One side of our robot's control cabinet needs a removable panel that also carries the fan and the teach pendant. The opening between the frame's profiles is 265 mm wide and 476 mm high. Datum: middle of its lower edge.

- Four M5 clamp blocks, 119.5 mm to each side at heights 154 and 408. They seat the panel 3 mm behind the frame's outer face, and it mustn't stand proud.
- 120 mm fan behind, centred at height 80, M4 screws on a 105 mm square, 116 mm air passage.
- Pendant hanger in front, M4 screws at height 433, 98.5 mm left and 31.5 mm right. It holds under 2 kg, about 70 mm out.
- M20 cable gland at 72.5 mm right, height 378.

The fitter sets the blocks by hand. 300 a year, indoors.

Everything that mounts here needs only holes, so the panel is a flat blank, laser cut from 1.5 mm DC01 steel and powder coated. No bends are needed. The pendant's pull is about 20 N × 0.07 m = 1.4 N m, and the hanger's two screws sit 42 mm below the top edge.

The sheet is 263 × 474 mm, 1 mm clear all round. The clamp blocks' holes are 6 mm for M5 screws, which allows 0.5 mm of shift each way. That takes up hand-set blocks without letting the edges touch the frame. At 1.5 mm thick, the panel's face lies 1.5 mm behind the profiles.

The air opening is one 114 mm hole, just inside the fan's own passage, with 4.5 mm holes round it. A grille cut in the sheet would block part of the flow, so a bought guard keeps fingers out instead. The gland's hole is 20.5 mm.

The part in build123d (millimetres):

```python
"""Fan panel, seen from outside. y is the height above the floor: the brief's datum, the middle of the opening's lower edge, is at x = 0, y = 392. The outer face is z = 0."""

from dataclasses import dataclass
from functools import cache
from math import acos, radians, sin, tan
from build123d import *

PITCH = {2.5: 0.45, 3: 0.5, 4: 0.7, 5: 0.8, 6: 1, 8: 1.25}
TAP_DRILL = {2.5: 2.05, 3: 2.5, 4: 3.3, 5: 4.2, 6: 5, 8: 6.8}
CLEAR = {2.5: 2.9, 3: 3.4, 4: 4.5, 5: 5.5, 6: 6.6, 8: 9}
BASE_H = 352
FRAME_L = 870
PROFILE = 40
CABINET_X = 90
ROOF_TOP = 920
ROOF_T = 12
POST_X = (FRAME_L - PROFILE) / 2
HALF = PROFILE / 2
MID_X, SILL, CABINET_TOP = CABINET_X + HALF, BASE_H + PROFILE, ROOF_TOP - ROOF_T
CABINET_RAIL = POST_X - MID_X - PROFILE
PANEL_T = 1.5
PANEL_PLAY = 1
BLOCK_REACH = 13
PANEL_TOP = CABINET_TOP - PROFILE
SIDE_SCREWS_Z = (546, 800)
FAN = 120
FAN_HOLES = 105
FAN_Z = 472
PENDANT_AT = (229, -293, 728)
GLAND_AT = (335, 770)
DOWN = (0, 0, -1)


def corners(points, closed=True):
    """For each point (x, y) or (x, y, radius): the point itself, or the start, middle and end of the arc that rounds it."""
    out = []
    for k, p in enumerate(points):
        here = Vector(p[0], p[1])
        if len(p) < 3 or not p[2] or not closed and k in (0, len(points) - 1):
            out.append((here,))
            continue
        a, b = ((Vector(*q[:2]) - here).normalized() for q in (points[k - 1], points[(k + 1) % len(points)]))
        half = acos(a.dot(b)) / 2
        out.append((here + a * p[2] / tan(half), here + (a + b).normalized() * (p[2] / sin(half) - p[2]), here + b * p[2] / tan(half)))
    return out


def outline(points, plane=Plane.XY):
    """A sketch through points, rounded where a point has a radius."""
    turns = corners(points)
    with BuildSketch(plane) as sketch:
        with BuildLine():
            for before, turn in zip(turns[-1:] + turns, turns):
                if (turn[0] - before[-1]).length > 1e-6:
                    Line(before[-1], turn[0])
                if len(turn) == 3:
                    ThreePointArc(*turn)
        make_face()
    return sketch.sketch


def oblong(x0, x1, y0, y1, radius=0):
    return [(x0, y0, radius), (x1, y0, radius), (x1, y1, radius), (x0, y1, radius)]


def revolved(profile, mode=Mode.ADD, at=Location()):
    """Revolves a profile of (radius, z) about z."""
    revolve(outline(profile, Plane(at * Plane.XZ.location)), Axis.Z.located(at), mode=mode)


def prism(points, start, end, plane=Plane.XY, mode=Mode.ADD):
    extrude(outline(points, plane.offset(start)), end - start, dir=plane.z_dir, mode=mode)


def turned(profile, holes=()):
    with BuildPart() as piece:
        revolved(profile)
        drilled(holes)
    return piece.part


def plate(points, z0, z1, holes=(), plane=Plane.XY):
    with BuildPart() as piece:
        prism(points, z0, z1, plane)
        drilled(holes)
    return piece.part


@dataclass(frozen=True)
class Drilling:
    """A hole from a point on a face. tap: length of thread, d being its size; sink: countersink across; seat: counterbore across and deep; fine: a fine pitch."""
    at: tuple
    along: tuple
    d: float
    depth: float
    tap: float = 0
    sink: float = 0
    seat: tuple = ()
    ream: bool = False
    blind: bool = False
    fine: float = 0

    pitch = property(lambda h: h.fine or PITCH[h.d])


@cache
def drill_shape(d, depth, tap, sink, seat, blind):
    core = TAP_DRILL[d] / 2 if tap and blind else d / 2
    top = seat[0] if seat else d
    mouth = ([(sink / 2, 0), (top / 2, (sink - top) / 2)] if sink else [(top / 2, 0)]) + ([(top / 2, seat[1]), (d / 2, seat[1])] if seat else [])
    return turned([(0, 0), *mouth, *([(d / 2, tap), (core, tap)] if tap and blind else []), (core, depth), (0, depth + blind * core * tan(radians(31)))])


def drilled(holes):
    if holes:
        add([Plane(h.at, z_dir=h.along).location * drill_shape(h.d, h.depth, h.tap, h.sink, h.seat, h.blind) for h in holes], mode=Mode.SUBTRACT)


PANEL_MIDDLE = (MID_X + POST_X) / 2


def panel_hole(x, y, d):
    return Drilling((x, y, 0), DOWN, d, PANEL_T)


def panel_outline(width, hinge_gap=0):
    return oblong(PANEL_PLAY - width / 2, width / 2 - PANEL_PLAY - hinge_gap, SILL + PANEL_PLAY, PANEL_TOP - PANEL_PLAY, 2)


def side_panel_holes():
    return [panel_hole(side * (CABINET_RAIL / 2 - BLOCK_REACH), z, 6) for side in (-1, 1) for z in SIDE_SCREWS_Z]


def fan_holes(z=0, depth=PANEL_T):
    return [Drilling((x * FAN_HOLES / 2, y * FAN_HOLES / 2, z), DOWN, CLEAR[4], depth) for x in (-1, 1) for y in (-1, 1)]


def vent_holes():
    return [panel_hole(h.at[0], FAN_Z + h.at[1], h.d) for h in fan_holes()] + [panel_hole(0, FAN_Z, FAN - 6)]


def hanger_screws():
    return [panel_hole(PENDANT_AT[0] - PANEL_MIDDLE + x, 825, CLEAR[4]) for x in (-65, 65)]


width = CABINET_RAIL
holes = side_panel_holes() + vent_holes() + hanger_screws() + [panel_hole(GLAND_AT[0] - PANEL_MIDDLE, GLAND_AT[1], 20.5)]

result = plate(panel_outline(width), -PANEL_T, 0, holes)
```
